- In a drone's folding hinge, this part passes the push of disc springs down through a lug onto a bronze bush, so that friction holds the folded arm.
- Datum: the bush's flange face, z = 0, square to the pivot. The flange is 11.5 mm across and 0.8 mm thick.
- The aluminium lug lies from z = 0.3 to 5.2 mm, with an 8.0 mm bore.
- A ground 6 mm pivot screw runs through the middle.
- The springs, 12.5 mm outside and 6.2 mm inside, press down with their inner edge. They must never rest on the lug.
- Push: 1,150 N, steady. The arm turns up to 115 degrees, by hand.
- Wet with rain and spray chemicals.
- Yearly need: 1,600, eight in each drone.

Everything hangs on the length. At 5.2 mm or less the springs would land on the lug, and the brake would be gone. I make the sleeve 6 mm long, so it stands 0.8 mm proud of the lug and can sink a little as the bronze flange wears.

Outside it is 7.97 mm and inside 6.03 mm. That leaves 0.03 mm in the lug and 0.03 mm on the screw, so it slides freely under the springs without tilting. The ring's section is 21 mm², and 1,150 N puts 54 MPa on it, which is little for steel.

Stainless 303 stands the wet and cuts cleanly. The sleeve is turned from bar and its bore reamed in the same chucking, which keeps the two diameters concentric. The parted end is then faced, so that both ends press squarely.

The model, in build123d:

```python
"""Brake sleeve."""

import math
from build123d import *

BUSH_D = 8
BRAKE_L, BRAKE_PLAY = 6, 0.03  # a sleeve in the upper lug, through which disc springs press the bushes' flanges with 1150 N: 3 N m of drag
PIVOT_RUN = 6.03


def sin(a):
    return math.sin(math.radians(a))


def cos(a):
    return math.cos(math.radians(a))


def polar(r, a):
    return r * cos(a), r * sin(a)


def tube(d, wall, length, holes=()):
    """A tube up from z = 0; holes: diameter, height, bearing, and whether both walls are drilled."""
    with BuildPart() as body:
        with BuildSketch():
            Circle(d / 2)
            Circle(d / 2 - wall, mode=Mode.SUBTRACT)
        extrude(amount=length)
        for hole, z, bearing, through in holes:
            with BuildSketch(Plane((0, 0, z), z_dir=(*polar(1, bearing), 0))):
                Circle(hole / 2)
            extrude(amount=d, both=through, mode=Mode.SUBTRACT)
    return body.part


outer = BUSH_D - BRAKE_PLAY
bore = PIVOT_RUN
thickness = BRAKE_L

result = tube(outer, (outer - bore) / 2, thickness)
```
